- Upper half of a pod that fixes a rotor motor to the end of a drone's arm.
- Datum: where the tube's axis crosses the motor's. x outward along the arm, z up; mm.
- Tube: 45 outside, 2 wall, ends at x = −45, with a 10.2 hole in its top at x = −108.
- Lower half: meets this part at z = 20, where it is 150 wide and runs from x = −125 to 77. Four M4 screws come up from it at x = −108 and −52, y = ±30, through seats that end at z = 0.2. Its rear wall has a notch for the tube, 46 wide at the seam.
- Motor: foot at z = 41, four M5 screws from below at (±24.75, ±24.75).
- Speed controller: on top at z = 41, M3 screws from below at x = −116 and −80, y = ±16.
- Lead blocks, 12 square, pass down at (−77, ±40) and (18, 44).
- Loads: 265 N of lift and 12 N·m of torque, with vibration.
- Rain and chemical drift. 4,000 a year.

Lift acts 52 mm outside the nearer pair of clamp screws, so the part is a short cantilever carrying 265 × 0.052 = 14 N·m. A 3 mm shell alone would flex there. Two ribs, 38 mm deep at the clamp and tapering from 2.6 mm thick at the deck to 1.9 mm at the lower edge, run from the tube saddles to the motor's bosses and hold the stress near 13 MPa, even without the deck's help. That is low enough for PA6-GF30, which also lets shell, ribs and bosses come out of one tool.

Nylon relaxes under a tight screw. The four motor bosses are therefore bored 8 mm for steel sleeves, 11 mm long, that take the M5 preload.

Saddles at x = −108 and −52 seat the tube. The underside stands 0.3 mm clear of the seam, so the screws squeeze the tube before the halves meet. A hollow 10 mm peg enters the tube's hole and stops the pod from turning. The four screw posts are bored 5 mm for M4 inserts, and everything draws one way.

The part in CadQuery (millimetres):

```python
"""Motor mount."""

import math
import cadquery as cq

BOTH = (-1, 1)
DRAFT = 1
CLEAR = {3: 3.4, 4: 4.5, 5: 5.5, 6: 6.6}
TUBE_D, TUBE_WALL, TUBE_END = 45, 2, -45
POD_WALL, POD_SEAM, POD_DECK = 3, 20, 41
POD_GAP, POD_JAW = 0.3, 0.2  # the gap left at seam and screws, so that the halves squeeze the tube; the height of the lower half's screw seats
POD_LID = [(POD_SEAM + POD_GAP, 77, 75, 71, -125, 41), (POD_DECK, 69, 68, 65, -124, 38)]
SADDLES, POD_BOLTS = (-108, -52), [(x, s * 30) for x in (-108, -52) for s in BOTH]
POD_PEG = 10  # keys the motor mount to a hole in the tube
POD_RIB, POD_RIB_Y, MOTOR_BOSS_D, MOTOR_BOSS_Z = 2.6, 32, 14, 30  # two deep ribs carry the motor's bosses back to the clamp
LIMITER_D = 8
MOTOR_BOLTS = [(a * 24.75, b * 24.75) for a in BOTH for b in BOTH]  # four M5 on a 70 circle
ESC_BOLTS = [(x, s * 16) for x in (-116, -80) for s in BOTH]
TOWER_X = -77
TOWER_Y = 40
TOWER = 12
MOTOR_LEAD = (18, 44)


def peg(at, along, d, length, draft):
    """A round peg from a point along a direction; it narrows by the draft as it goes."""
    end_radius = d / 2 - length * math.tan(math.radians(draft))
    return cq.Solid.makeCone(d / 2, end_radius, length, cq.Vector(*at), cq.Vector(0, 0, along))


def drill(z, points, d, depth):
    """Round holes' tools, raised from z by the depth."""
    return cq.Workplane("XY", origin=(0, 0, z)).pushPoints(points).circle(d / 2).extrude(depth)


def outline(corners, z):
    """A closed wire through corners (x, y, radius)."""
    points = [cq.Vector(x, y, z) for x, y, _ in corners]
    arcs = []
    for k, (point, corner) in enumerate(zip(points, corners)):
        radius = corner[2]
        a, b = [(points[(k + s) % len(points)] - point).normalized() for s in BOTH]
        half = a.getAngle(b) / 2
        reach = radius / math.tan(half)
        middle = point + (a + b).normalized() * (radius / math.sin(half) - radius)
        arcs.append((point + a * reach, middle, point + b * reach))
    edges = []
    for arc, following in zip(arcs, arcs[1:] + arcs[:1]):
        edges += [cq.Edge.makeThreePointArc(*arc), cq.Edge.makeLine(arc[-1], following[0])]
    return cq.Wire.assembleEdges(edges)


def drafted(x, y, length, width, start, end, draft):
    """A rectangular block hanging from start down to end, narrowing by the draft."""
    narrowing = 2 * (start - end) * math.tan(math.radians(draft))
    return (
        cq.Workplane("XY", origin=(x, y, end))
        .rect(length - narrowing, width - narrowing)
        .workplane(offset=start - end)
        .rect(length, width)
        .loft(ruled=True)
    )


def pod_body(sections, inset=0, lift=(0, 0)):
    """A loft through two pod sections; lift moves the lower and the upper one."""
    wires = []
    for (z, nose, wide, r, tail, half), up in zip(sections, lift):
        side = [
            (tail + inset, inset - half, 9 - inset),
            (-38, inset - wide, 70 - inset),
            (nose - inset, inset - wide, r - inset),
        ]
        wires.append(outline(side + [(x, -y, radius) for x, y, radius in reversed(side)], z + up))
    return cq.Workplane(obj=cq.Solid.makeLoft(wires, True))


mount = pod_body(POD_LID).cut(pod_body(POD_LID, POD_WALL, (-1, -POD_WALL)))
under = POD_DECK - 1
for x in SADDLES:
    mount = mount.union(drafted(x, 0, 3.4, 60, under, 2, 0.5))
mount = mount.union(drafted(-121.8, 0, 3, TUBE_D, under, 10, 0.6))  # closes the lower half's notch above the tube
for x, y in POD_BOLTS:
    mount = mount.union(peg((x, y, under), -1, 11, under - POD_JAW - POD_GAP, 0.5))

reach = MOTOR_BOLTS[-1][0]
haunch = (
    cq.Workplane("XZ")
    .polyline([
        (SADDLES[0], 2),
        (SADDLES[1] + 8, 2),
        (reach + 5, MOTOR_BOSS_Z + 1),
        (reach + 5, under),
        (SADDLES[0], under),
    ])
    .close()
    .extrude(50, both=True)
)
for s in BOTH:
    mount = mount.union(drafted(0, s * POD_RIB_Y, 240, POD_RIB, under, 1, 0.5).intersect(haunch))
    mount = mount.union(drafted(s * reach, 0, POD_RIB, 2 * reach, under, MOTOR_BOSS_Z + 1, 0.5))
for x, y in MOTOR_BOLTS:
    mount = mount.union(peg((x, y, under), -1, MOTOR_BOSS_D, under - MOTOR_BOSS_Z, 0.5))

tube_seat = cq.Workplane("YZ", origin=(TUBE_END + 2, 0, 0)).circle(TUBE_D / 2).extrude(-100)
mount = mount.cut(tube_seat)
mount = mount.union(peg((SADDLES[0], 0, TUBE_D / 2 - TUBE_WALL - 0.5), 1, POD_PEG, under - TUBE_D / 2 + TUBE_WALL, -0.5))
mount = mount.cut(peg((SADDLES[0], 0, POD_DECK), -1, 5.5, POD_DECK - TUBE_D / 2, DRAFT))

mount = mount.cut(drill(POD_JAW + POD_GAP, POD_BOLTS, 5, 9.5))
for x, y in POD_BOLTS:
    mount = mount.cut(peg((x, y, POD_DECK), -1, 6, 28, DRAFT))
mount = mount.cut(drill(MOTOR_BOSS_Z, MOTOR_BOLTS, LIMITER_D, POD_DECK - MOTOR_BOSS_Z))
mount = mount.cut(drill(POD_DECK - POD_WALL, ESC_BOLTS, CLEAR[3], POD_WALL))

openings = (
    cq.Workplane("XY", origin=(0, 0, POD_DECK - POD_WALL))
    .pushPoints([(TOWER_X, TOWER_Y), (TOWER_X, -TOWER_Y), MOTOR_LEAD])
    .rect(TOWER + 1, TOWER + 1)
    .extrude(POD_WALL)
    .edges("|Z")
    .fillet(2)
)
result = mount.cut(openings)
```
